Design the lid that closes a lubrication pump's oil tank and hangs the unit, 16 kg when full, on four M8 bolts, 372 mm apart and 28 and 150 mm below its underside. In mm from the tank's centre (x right, y back), the machine's vertical face is at y=95; the tank hangs on six M5 screws at x=0, ±172.5, y=±82.5; a motor (four M5, 94 circle, at 45°) and, below, a 78 pump register (two M3 at ±(37,25.5) from it) share the axis (101,14); a 45 filler neck (four M3, 52 square) is at (-128,-46), a terminal box (four M3, 40x56) at (10.5,7), M3 cover screws at (71,67.5), (131,67.5), (154.5,14), M12 adaptors at (146,-53), (160,45), an M10 switch at (-11,14) and an M4 earth screw at (32,-10). Coolant splashes it, the dry unit may weigh 9 kg, and we build 3,000 a year.

One 3 mm sheet of S235 is laser cut, and its rear edge is bent down as the hanging flange, so nothing is welded. The load of 157 N acts 92 mm in front of the flange: 157 x 92 / (360 x 3² / 6) = 27 MPa at the bend.

Two openings of 98 x 97 mm in the flange save 0.45 kg. If only the 73 mm strips outside them carried the moment, they would see 157 x 92 / (146 x 3² / 6) = 66 MPa, against a yield of 235 MPa. The flange is 390 mm wide, 30 mm more than the plate, because the bolts stand outside the plate's edges.

The M3 screws of neck, box and cover thread straight into the sheet, where 3 mm gives six turns. The rear tank-screw holes end 3.5 mm from the bend, which would pull them oval, so they are drilled after bending. Powder coat keeps the coolant off; threads and earth point are masked.

The part in build123d (millimetres):

```python
"""Lid."""

from math import cos, radians, sin, tan
from build123d import *

CUT = Mode.SUBTRACT
DRAFT = 0.5
LID_W, LID_D, LID_T, LID_Z, LID_BEND = 360, 180, 3, 192, 3
HANGER_Y, HANGER_W, HANGER_Z = 92, 390, (18, 174)
HANGER_HOLES = [(x, z) for x in (-186, 186) for z in (42, 164)]  # for M8, with room for a socket beside the tank
WINDOW_X, WINDOW_W, WINDOW_Z = 73, 98, (35, 132)
TANK_SCREWS = [(x, y) for y in (-82.5, 82.5) for x in (-172.5, 0, 172.5)]
LID_HOLE = 6
FILLER_AT = (-128, -46)
NECK_BORE = 45
NECK_PITCH = 52
BOX_AT = (10.5, 7)
BOX_PITCH = (40, 56)
PUMP_AT = (101, 14)
LUGS = [(-30, 53.5), (30, 53.5), (53.5, 0)]
EARTH_AT = (32, -10)
MOTOR_PCD = 94
BELL_RING = 78
BELL_HOLES, BELL_SINK = [(37, 25.5), (-37, -25.5)], (3.4, 7)  # two M3 keep the pump on the lid while the motor is off
GAUGE_AT = (146, -53)
OUTLET_AT = (160, 45)
FLOAT_AT = (-11, 14)


def lean(height, angle=DRAFT):
    return abs(height) * tan(radians(angle))


def circle_of(pcd, count=4, start=45):
    return [(pcd / 2 * cos(radians(start + k * 360 / count)), pcd / 2 * sin(radians(start + k * 360 / count))) for k in range(count)]


MOTOR_HOLES = circle_of(MOTOR_PCD)


def turned(*profile, mode=Mode.ADD):
    with BuildPart() as feature:
        with BuildSketch(Plane.XZ):
            Polygon(*profile, align=None)
        revolve(axis=Axis.Z)
    add(feature.part, mode=mode)


def boss(d, z0, z1, taper=0, mode=Mode.ADD):
    turned((0, z0), (d / 2, z0), (d / 2 - lean(z1 - z0, taper), z1), (0, z1), mode=mode)


def bore(d, z0, z1, taper=0):
    boss(d, z0, z1, taper, CUT)


def around(centre, offsets):
    return [(centre[0] + x, centre[1] + y) for x, y in offsets]


def corners(w, d):
    return [(x / 2, y / 2) for x in (-w, w) for y in (-d, d)]


NECK_SCREWS, BOX_SCREWS = around(FILLER_AT, corners(NECK_PITCH, NECK_PITCH)), around(BOX_AT, corners(*BOX_PITCH))
COVER_SCREWS, MOTOR_SCREWS, BELL_SCREWS = (around(PUMP_AT, places) for places in (LUGS, MOTOR_HOLES, BELL_HOLES))
LID_TAPS = [*NECK_SCREWS, *BOX_SCREWS, *COVER_SCREWS]  # M3

with BuildPart() as lid:
    front, back, foot = -LID_D / 2, HANGER_Y + LID_T, HANGER_Z[1] - LID_Z
    with BuildSketch(Plane.YZ) as section:
        Polygon((front, 0), (HANGER_Y, 0), (HANGER_Y, foot), (back, foot), (back, LID_T), (front, LID_T), align=None)
        fillet(section.vertices().sort_by_distance((HANGER_Y, 0))[0], LID_BEND)
        fillet(section.vertices().sort_by_distance((back, LID_T))[0], LID_BEND + LID_T)
    extrude(amount=LID_W / 2, both=True)
    fillet(lid.edges().filter_by(Axis.Z).group_by(Axis.Y)[0], 7)
    with BuildSketch(Plane.XZ.offset(-back)), Locations((0, -LID_Z)):
        with Locations((0, sum(HANGER_Z) / 2)):
            RectangleRounded(HANGER_W, HANGER_Z[1] - HANGER_Z[0], 10)
        with Locations((0, sum(WINDOW_Z) / 2)), GridLocations(2 * WINDOW_X, 0, 2, 1):
            RectangleRounded(WINDOW_W, WINDOW_Z[1] - WINDOW_Z[0], 6, mode=CUT)
        with Locations(*HANGER_HOLES):
            Circle(9 / 2, mode=CUT)
    extrude(amount=LID_T)
    for d, places in ((LID_HOLE, TANK_SCREWS + MOTOR_SCREWS), (3, LID_TAPS), (4, [EARTH_AT]), (12.5, [GAUGE_AT, OUTLET_AT]), (10.5, [FLOAT_AT]),
                      (NECK_BORE + 1, [FILLER_AT]), (BELL_RING + 1, [PUMP_AT])):
        with Locations(*places):
            bore(d, 0, LID_T)
    with Locations((0, 0, LID_T)), Locations(*BELL_SCREWS):
        CounterSinkHole(BELL_SINK[0] / 2, BELL_SINK[1] / 2, LID_T, 90)

result = lid.part
```
